- Purpose: one of two posts that hold up the rear of a quadcopter's top plate.
- It stands on the bottom plate; the top plate's underside is 30 mm above. Both faces are flat and parallel.
- An M3x8 screw enters each end on the axis, through 3 mm of plate below and 2 mm above.
- A soft tail mount is pushed over the lowest 10 mm, and a side panel snaps on between 16 and 19 mm up. Both grip its outside at any angle.
- Room: 6 mm across.
- Load: an 870 g battery in a 5 g landing, 43 N, all on one post at worst.
- Outdoors, -20 to 40 °C. 4,000 a year.

Other parts grip this post at any angle, so it is round, and turning from bar is the natural way to make it. I choose aluminium 6061-T6, anodised, for low weight and to stand the weather.

The diameter is 5 mm. That leaves 1 mm of wall round an M3 thread and 1 mm of the room to spare. The load hardly counts: 43 N on the 12.6 mm² left beside the thread is 3.4 MPa.

The screws reach 5 mm in from below and 6 mm from above. I thread both ends 9 mm deep, so neither screw runs out of thread and the post can go in either way up. One 2.5 mm hole right through serves as the tapping hole for both ends. The outer edges have 0.2 mm chamfers, which help the soft tail mount on.

The part in FreeCAD (millimetres):

```python
"""Long standoff."""

import FreeCAD as App
import Part
from FreeCAD import Vector

PLATE_Z = 10
PLATE_T = 3
ARM_T = 6
DECK_T = 3
BAY_H = 21
ARM_Z = PLATE_Z + PLATE_T
DECK_Z = ARM_Z + ARM_T
BAY_Z = DECK_Z + DECK_T
TOP_Z = BAY_Z + BAY_H
POST_D, POST_THREAD = 5, 9
length = TOP_Z - ARM_Z

piece = Part.makeCylinder(POST_D / 2, length)
piece = piece.makeChamfer(0.2, [e for e in piece.Edges if isinstance(e.Curve, Part.Circle)])
piece = piece.cut(Part.makeCylinder(2.5 / 2, length))
piece = piece.cut(Part.makeCylinder(3 / 2, POST_THREAD))
piece = piece.cut(Part.makeCylinder(3 / 2, POST_THREAD, Vector(0, 0, length - POST_THREAD)))

result = piece
Part.show(result)
```
